In a dispensing head a ram dips into a pocket between two upright cheeks, with 4,000 N behind it. Close the front of the pocket, so that no finger gets under the ram.

Datum: the plate that forms the pocket's floor, on the head's centre line.
- The cheeks are 12 mm thick, centred at ±74, and 151 high. Their front edges have M6 threads at 61, 111 and 141 up.
- The ram's front face runs 3 mm behind those edges.
- At 36 up, each cheek's outer side has a groove 16 high and 7.5 deep. A long key passes through it to a screw behind, and that way must stay open.
- It comes off for service. Dry workshop air; 20 a year.

The opening is flat and the cheeks already have threads, so a flat plate is enough: 1.5 mm DC01, laser cut, tumbled to take the edges off and powder coated.

It is 160 mm wide, flush with the cheeks' outer faces, and runs from 1 to 151 mm up. The gap of 1 mm keeps it off the floor plate, so it always lies flat on the cheeks.

Four 6.6 mm holes use the threads at 61 and 141. The middle pair would add nothing to a sheet this small. A notch in each side, 16 x 7.5 mm at 36 up, repeats the cheeks' grooves, so the key goes through with the guard in place.

The back is plain. With only 3 mm to the ram, no fold or screw end may stand inward there.

CAD program (FreeCAD, mm):

```python
"""Ram guard, drawn lying on its back: y is the height above the floor plate, and z = 0 is the face on the cheeks, with z toward the front."""

import FreeCAD as App
import Part
from FreeCAD import Vector

UP = Vector(0, 0, 1)
BOTH = (-1, 1)
CLEAR = {3: 3.4, 4: 4.5, 5: 5.5, 6: 6.6, 8: 9, 10: 11}
WING_SCREWS = [(a * 95, b * 80) for a in BOTH for b in BOTH]
MID_TOP = -131
CHEEK_X = 74
CHEEK_T = 12
CHEEK_H = 151
GUARD_T = 1.5
CHEEK_SCREWS = (61, 111, 141)
KEY_WAY = (16, 7.5)
KEY_WAY_Z = WING_SCREWS[0][0] - MID_TOP


def level(spots, z):
    return [Vector(x, y, z) for x, y in spots]


def block(x0, x1, y0, y1, z0, z1):
    return Part.makeBox(x1 - x0, y1 - y0, z1 - z0, Vector(x0, y0, z0))


def drill(shape, points, way, d, depth):
    """Holes from the face that looks along way."""
    return shape.cut([Part.makeCylinder(d / 2, depth, p, way * -1) for p in points])


GUARD_SCREWS = [(s * CHEEK_X, z) for z in CHEEK_SCREWS[::2] for s in BOTH]

edge = CHEEK_X + CHEEK_T / 2
guard = block(-edge, edge, 1, CHEEK_H, 0, GUARD_T)
for s in BOTH:
    guard = guard.cut(block(s * edge - KEY_WAY[1], s * edge + KEY_WAY[1],
                            KEY_WAY_Z - KEY_WAY[0] / 2, KEY_WAY_Z + KEY_WAY[0] / 2,
                            -GUARD_T, 2 * GUARD_T))
guard = drill(guard, level(GUARD_SCREWS, GUARD_T), UP, CLEAR[6], GUARD_T)

result = guard
Part.show(result)
```
